Design the hub that joins a track sprocket and its two side wheels to the drive shaft. Distances are from the sprocket's middle plane, outboard positive.

The shaft is 35 mm, with a 10 × 8 × 80 mm round-ended key centred at +18 and standing 3 mm proud. Bearing rings end at −48.6 and +60.6. The hub must be adjustable along the shaft to line up with the idler.

The sprocket and both wheels are 15 mm plates with 64.4 mm bores and six 11 mm holes on a 94 mm circle. The wheels' inner faces are at ±27.5. A loose spacer of 124 mm diameter and 20 mm thickness, with the same bore and holes, fills the gap between the sprocket and the outboard wheel. Belt lugs pass between plates, no nearer the axis than 102 mm.

Peak torque is 450 N m, reversing, with 4.9 kN of radial load. Expect wet grit. We need 120 a year.

I turn the hub from C45 bar, with a 64 mm body on which all three plates centre. It is 106 mm long, which leaves 1.6 mm at each bearing ring for alignment.

A flange of 124 mm diameter and 20 mm thickness fills the space between the sprocket and the inboard wheel, so no separate spacer is needed there. Body, flange face and bore are cut in one chucking, which makes the sprocket run square to the shaft. The 0.4 mm play in its bore lets it sit up to 0.2 mm off centre, which the rubber belt takes up. Six 11 mm holes pass the through-bolts, placed so that the keyway falls midway between two of them.

The key is the point to check: 450 N m at 17.5 mm radius is 25.7 kN, and over 70 × 3 mm that is 122 MPa, which C45 carries. The keyway is broached. An M8 set screw at +50 presses on the key and fixes the hub's position. The finished hub is zinc plated against the wet, but with its bore plugged, as 8 µm of zinc would narrow the sliding fit on the shaft by 0.016 mm. The bore is greased at assembly instead, so that it doesn't rust to the shaft.

The part in CadQuery (millimetres):

```python
"""Sprocket hub."""

import cadquery as cq

DISC_T = 15
HUB_D = 64
HUB_FLANGE_D = 124
SPACER_T = 20  # hub flange and spacer leave this room for the guide lugs; a side wheel beyond each carries the corded band
HUB_FROM, HUB_TO = -47, 59  # 1.6 free at each end, to line it up with the idler
SET_SCREW_AT = 50
HUB_PCD = 94
HUB_BOLTS = 6
SHAFT_D = 35
KEY_W = 10
KEY_HUB = 3.3
THREAD = {3: (0.5, 2.5, 3.4), 5: (0.8, 4.2, 5.5), 6: (1, 5, 6.6), 8: (1.25, 6.8, 9), 10: (1.5, 8.5, 11), 12: (1.75, 10.2, 13.5)}


def clear(d):
    """Radius of the clearance hole for a screw."""
    return THREAD[d][2] / 2


def turned(outline):
    """A turned piece, from the (radius, z) corners of its half section."""
    return cq.Workplane("XZ").polyline(outline).close().revolve(360, (0, 0), (0, 1))


def hub_outline():
    """Outside of the sprocket hub, from its outer end; z = 0 is the middle of the sprocket."""
    end, seat, back = HUB_TO, -DISC_T / 2, -DISC_T / 2 - SPACER_T
    body, flange = HUB_D / 2, HUB_FLANGE_D / 2
    return [(body - 1, end), (body, end - 1), (body, seat), (flange - 1, seat), (flange, seat - 1),
            (flange, back + 1), (flange - 1, back), (body, back), (body, HUB_FROM + 1), (body - 1, HUB_FROM)]


def hub_bore():
    return [(SHAFT_D / 2 + 1, HUB_TO), (SHAFT_D / 2, HUB_TO - 1), (SHAFT_D / 2, HUB_FROM + 1), (SHAFT_D / 2 + 1, HUB_FROM)]


keyway = cq.Workplane("XY").box(SHAFT_D / 2 + KEY_HUB, KEY_W, 2 * HUB_TO, centered=(False, True, True))
bolt_holes = cq.Workplane("XY").polarArray(HUB_PCD / 2, 30, 360, HUB_BOLTS).circle(clear(10)).extrude(HUB_FROM)
set_screw = cq.Workplane("YZ", origin=(0, 0, SET_SCREW_AT)).circle(8 / 2).extrude(HUB_D / 2)  # M8

hub = turned(hub_outline() + hub_bore()[::-1]).cut(keyway).cut(bolt_holes).cut(set_screw)

result = hub
```
